This part is the foot of a small crane that stands in a pickup's bed. It joins the crane's post to the bed.

Requirements, measured from the post's axis:
- A steel pipe post, 88.9 mm outside and 77.9 mm inside, is welded upright at the centre. Four 6 mm ribs brace it: two reach 94.5 mm out along the long axis and two reach 84.5 mm across it.
- Four M12 bolts clamp it to the bed at x = ±90, y = ±60 mm.
- The rails under the bed have further M12 holes at x = ±25 in the same rows. These must be usable too.
- The post brings a tipping moment of 3.9 kN m from any direction and 4.4 kN downward. 125% of this must not cause yield.
- Rain that gets into the post must run out.
- Outdoors, with road salt.
- 2,000 a year.

The tipping moment sets the thickness. Along the long axis, two bolts share 3.9 kN m / 0.18 m = 21.6 kN, 45.5 mm outside the post's wall. Over a 180 x 12 mm section that is 228 MPa, or 285 at 125%, before the ribs help. Toward a corner it is a little worse: one bolt takes up to 19.5 kN, 63.7 mm outside the wall, and over the 216 x 12 mm section there that is 240 MPa, or 300 at 125%. S355 carries this overall bending; local yield at the ribs' noses is left to the proof load. A 10 mm plate would reach 430 MPa and depend on the ribs.

The outline is 240 x 180 mm, which leaves 30 mm from the centre of each corner bolt to both edges and gives the ribs room for their end welds.

All nine holes are 13.5 mm: four for the corner bolts, four at x = ±25, and one in the middle that drains the post. The size is clearance for M12 and is larger than the plate is thick, so the laser cuts outline and holes in one run, with no drilling. S355 welds readily to the post. After welding, the plate is powder-coated against salt.

The bed lies under the middle hole and closes it, so the plate alone does not let the rain out. The fitting instructions therefore call for a fifth hole in the bed, 13.5 mm like the bolt holes. The post stands over the plate's own hole, so no drill can be guided through it: the fitter marks the spot where the diagonals between the four corner bolt holes cross, and drills before the plate goes down. The rails run under the bolt rows and leave the middle free, so the water drops out below the bed. The bare edges of all five holes in the bed are painted against salt.

CAD program (FreeCAD, mm):

```python
"""Base plate."""

import FreeCAD as App
import Part
from FreeCAD import Vector

PLATE_L, PLATE_W, PLATE_T = 240, 180, 12
BOLT_X, SPARE_X, BOLT_Y, BOLT_HOLE = 90, 25, 60, 13.5  # clearance for M12

plate = Part.makeBox(PLATE_L, PLATE_W, PLATE_T, Vector(-PLATE_L / 2, -PLATE_W / 2, 0))
corners = [e for e in plate.Edges if e.BoundBox.ZLength > PLATE_T / 2]
plate = plate.makeFillet(2, corners)

holes = [
    Part.makeCylinder(BOLT_HOLE / 2, PLATE_T, Vector(x, y, 0))
    for x in (-BOLT_X, -SPARE_X, SPARE_X, BOLT_X)
    for y in (-BOLT_Y, BOLT_Y)
]
drain = Part.makeCylinder(BOLT_HOLE / 2, PLATE_T)  # drains the post, through a like hole in the bed

result = plate.cut(Part.makeCompound(holes)).cut(drain)
Part.show(result)
```
